Infrared sensors behind a robot vacuum's front bumper look out through a dark strip. Heights are from the floor, angles from straight ahead about the robot's axis.

- Bumper: a wall 2.5 mm thick, with an outer radius of 165.9 at height 39 and 165.0 at height 69.
- Recess in its outer face: 1.25 deep, heights 39.1 to 68.9, corners R11. It runs round the front and ends 12 mm ahead of the axle line on both sides.
- Opening through the wall: 3 mm smaller all round. Upright bars, 2° wide and flush with the recess's floor, cross it at ±45°.
- Sensors: at 0, ±29 and ±54°, height 52. They need clear infrared, but must not be seen.
- The outside is flush and has no edge to catch on furniture.
- It takes knocks from a 3.2 kg robot at 0.3 m/s.
- Annual need: 60,000.

Polycarbonate takes knocks without cracking and can be tinted black while passing infrared. Polished mould halves keep the sensors' view clear.

The strip has two steps. The outer one is 1.25 mm thick, fills the recess with 0.15 mm round it and laps the bumper by about 3 mm, so a knock presses it onto its seat. The inner one fills the opening and brings the full thickness to 2.5 mm, level with the bumper's inside. The lap also gives a surface to weld.

At ±45° the inner step is slotted for the bumper's bars. The slots run straight backward, not radially, because that is the way the mould opens. The nearest sensor is 8° from a bar and looks through plain wall.

The strip wraps nearly half the robot, but its ends stop 12 mm ahead of the axle line. There the wall still leans 4° from the mould's opening direction, so it releases without side cores.

The part in OpenSCAD (millimetres):

```openscad
// Bumper window.

$fn = 96;
ROUND_FN = 720; // for the large radii of the side wall

WALL = 2.5;
SKIN_R = 166.5;
SHOULDER_R = 165;
SEAM_Z = 18;
SHOULDER_Z = 70;
WINDOW_Z = [39, 69];
WINDOW_END = -12;
WINDOW_CORNER = 11;
WINDOW_LAP = 3;
WINDOW_BARS = [225, 315];

function lean(height, angle) = height * tan(angle);

function skin_r(z) = SKIN_R + (SHOULDER_R - SKIN_R) * (z - SEAM_Z) / (SHOULDER_Z - SEAM_Z);

// bevelled
function edge(z, way, d) = [skin_r(z + way * lean(d, 10)) - d, z + way * lean(d, 10)];

module span(x0, x1, y0, y1, r) {
    translate([x0 + r, y0 + r])
        offset(r = r)
            square([x1 - x0 - 2 * r, y1 - y0 - 2 * r]);
}

// All that lies inside the side wall's outer face.
module skin_cone() {
    cylinder(h = SHOULDER_Z, r1 = skin_r(0), r2 = skin_r(SHOULDER_Z), $fn = ROUND_FN);
}

// The band of the side wall, that deep, which the window takes.
module window_field(inset, depth) {
    low = WINDOW_Z[0] + inset + 0.1;
    high = WINDOW_Z[1] - inset - 0.1;
    intersection() {
        rotate([90, 0, 90])
            linear_extrude(height = 400, center = true)
                span(-200, WINDOW_END - inset, WINDOW_Z[0] + inset, WINDOW_Z[1] - inset, WINDOW_CORNER - inset);
        rotate_extrude($fn = ROUND_FN)
            polygon([edge(low, 1, depth), edge(low, 1, -0.3), edge(high, -1, -0.3), edge(high, -1, depth)]);
    }
}

intersection() {
    union() {
        window_field(0.15, WALL / 2);
        difference() {
            window_field(WINDOW_LAP + 0.25, WALL);
            for (a = WINDOW_BARS)
                translate([(SHOULDER_R - 1) * cos(a) - 7.4 / 2, -170, 0])
                    cube([7.4, 170, 100]);
        }
    }
    skin_cone();
}
```
